Three direct-drive joints steer a drone's camera, and each needs an output shaft: 600 a year. Take the housing's front face as zero. Two bearings, 12 x 21 x 5 mm, sit from 1.5 to 6.5 and from 18.5 to 23.5 mm, with the motor's 12 mm long rotor hub between them. A slotted ring, M12 x 0.5 and 2.5 mm thick, closes the stack. In front, the housing's opening is 18.5 mm. The driven arm seats at -4.5 mm in a 30.1 mm recess with four 3.4 mm holes on a 22 mm circle; one joint has no recess and centres on a hollow 10 mm dowel, 2.5 mm deep. Leads or a 7.9 mm slip ring pass through the middle. The worst load is 30 N, 85 mm ahead of zero.

The load bends the shaft with about 2.7 N m at the front bearing. A 12 mm journal with an 8 mm bore sees 20 MPa, so the bore can be as wide as the leads and slip ring need. I turn the shaft from 7075-T6 in line with its bearing seats.

The journal is 12.01 mm, a light press in the bearings. A 14.5 mm shoulder at 1.5 mm takes the front inner ring and clears the housing's opening. The M12 x 0.5 end lets the ring clamp both inner rings and the rotor hub against it. The journal steps down 1 mm before the rear bearing ends, so the ring meets the bearing and not the shaft.

The 30 mm flange is 4 mm thick, turns 0.5 mm clear of the housing and has four M3 threads. A 10.04 mm recess, 2.8 mm deep, takes the dowel.

The model, in build123d:

```python
"""Axis shaft. A lock ring on its M12 x 0.5 end clamps both inner rings and the rotor against the shoulder."""

import math
from build123d import *

lead_in = 0.5
bearing_bore = 12
bearing_w = 5
bearing_lip = 1.5
journal_d = bearing_bore + 0.01
rotor_l = 12
lock_t = 2.5
lock_pitch = 0.5
rear_bearing = bearing_lip + bearing_w + rotor_l
flange_d, flange_t, flange_gap, flange_circle, shoulder_d, shaft_bore = 30, 4, 0.5, 22, 14.5, 8
shaft_l = rear_bearing + bearing_w + lock_t
joint_port = 10
sleeve_pilot = 2.5
UP = (Align.CENTER, Align.CENTER, Align.MIN)


def polar(r, angle):
    return r * math.cos(math.radians(angle)), r * math.sin(math.radians(angle))


def circle_of(d, count=4, first=45):
    return [polar(d / 2, first + 360 * k / count) for k in range(count)]


def holes(points, way, d, depth, mode=Mode.SUBTRACT):
    """Flat-ended holes that start at the points and run along way."""
    with Locations(*[Plane(origin=p, z_dir=way) for p in points]):
        Cylinder(d / 2, depth, align=UP, mode=mode)


def at_z(points, z):
    return [(x, y, z) for x, y in points]


def outline(points, plane=Plane.XY, rounds=()):
    """A polygon on the plane; rounds lists (corner, radius)."""
    with BuildSketch(plane) as sketch:
        with BuildLine():
            Polyline(*points, close=True)
        make_face()
        for corner, r in rounds:
            fillet(sketch.vertices().sort_by_distance((*corner, 0))[0], r)
    return sketch.sketch


def spun(points):
    """Revolves a half section of (radius, z) about z."""
    revolve(outline(points, Plane.XZ), Axis.Z)


def shaft_profile(length, threaded):
    r, face = journal_d / 2, -flange_gap - flange_t
    end, run_out = (bearing_bore / 2, length - lock_t - 2 * lock_pitch) if threaded else (r, length - 1)
    return [(end - 0.3, length), (end, length - 0.3), *([(end, run_out), (r, run_out - 0.1)] if threaded else []), (r, bearing_lip), (shoulder_d / 2, bearing_lip),
            (shoulder_d / 2, -flange_gap), (flange_d / 2, -flange_gap), (flange_d / 2, face + lead_in), (flange_d / 2 - lead_in, face)]


length = shaft_l
threaded = True

face = -flange_gap - flange_t
with BuildPart() as shaft:
    spun([(shaft_bore / 2, length), *shaft_profile(length, threaded), (shaft_bore / 2, face)])
    holes([(0, 0, face)], (0, 0, 1), joint_port + 0.04, sleeve_pilot + 0.3)
    holes(at_z(circle_of(flange_circle), -flange_gap), (0, 0, -1), 3, flange_t)

result = shaft.part
```
